Pivot for a drone arm that folds by hand through 115° and must stay where it is put. Heights are from the middle of the arm's lug.
- Lug: -9.5 to +9.5 mm, bore 8 mm.
- Fork ears: +10.5 to +17.5 mm with an 11 mm bore, and -10.5 to -17.5 mm with an 8 mm bore.
- A 1 mm friction washer fills the gap under the lug.
- Three disc springs of 8.2 mm bore lie under the lower ear. They are 3.75 mm high when free and give 1 kN at 3 mm.
- An M6 lock nut with a nylon ring (ISO 7040, up to 8 mm high) holds them from below, on a 1.6 mm washer.
- The pin must draw the lug down on the washer with that force, however hard the fitter tightens it.
- It goes in from above and comes out for service.
- Wet, with fertiliser and pesticide.
- Yearly need: 6,000.

The springs have to pull on the lug and not on the upper ear. The pin is therefore stepped: 10.97 mm through the upper ear, 7.97 mm below. The step lands on the lug's top face with 1,000 N / 44 mm² = 23 MPa.

At the lower end a shoulder 3 mm under the fork stops the nut's washer. The springs are then always 3 mm high, and extra torque only tightens the nut on the shoulder. Below it comes an M6 end, 11.5 mm long, down to -32 mm; the springs add at most 50 MPa to the nut's own preload. Washer and nut take up to 1.6 + 8 = 9.6 mm and the chamfer 0.7 mm, so 1.2 mm of full thread comes out of the nut. With an end of 9.5 mm the last full thread would stop 0.8 mm inside the nut, where the nylon may not grip fully.

Both diameters are 0.03 mm under their bores, a slip fit that still turns by hand. A 5 mm hexagon socket in the top holds the pin while the nut is tightened, and nothing stands above the ear.

It is turned from 303 stainless bar, which cuts freely and resists the wet, and parted off. The socket is broached.

CAD program (OpenSCAD, mm):

```openscad
// Hinge pin.

$fn = 96;
eps = 0.01;

LUG_HALF = 9.5;
FORK_Z = 17.5;
PIN_D = 8;
PIN_HEAD_D = 11;
PIN_PLAY = 0.03;
PIN_THREAD = 6;
PIN_END = -32;
PIN_KEY = 5;
PIN_KEY_DEPTH = 3.5;
SPRING_FITTED = 1;
SPRING_COUNT = 3;
PIN_SHOULDER = -FORK_Z - SPRING_COUNT * SPRING_FITTED;

// [diameter, z]
HINGE_PIN = [
    [PIN_THREAD - 1.4, PIN_END],
    [PIN_THREAD, PIN_END + 0.7],
    [PIN_THREAD, PIN_SHOULDER],
    [PIN_D - 0.4, PIN_SHOULDER],
    [PIN_D - PIN_PLAY, PIN_SHOULDER + 0.4],
    [PIN_D - PIN_PLAY, LUG_HALF],
    [PIN_HEAD_D - PIN_PLAY, LUG_HALF],
    [PIN_HEAD_D - PIN_PLAY, FORK_Z]
];

floor_z = FORK_Z - (PIN_KEY_DEPTH + 1);

// Revolves [r, z] points about the z axis.
module lathe(points) {
    rotate_extrude() polygon(points);
}

module hex_socket() {
    translate([0, 0, FORK_Z - PIN_KEY_DEPTH])
        cylinder(r = (PIN_KEY / 2 + 0.03) / cos(30), h = PIN_KEY_DEPTH + eps, $fn = 6);
}

difference() {
    lathe(concat(
        [[0, PIN_END]],
        [for (p = HINGE_PIN) [p[0] / 2, p[1]]],
        [[PIN_KEY / 2, FORK_Z], [PIN_KEY / 2, floor_z], [0, floor_z - 0.3 * PIN_KEY]]
    ));
    hex_socket();
}
```
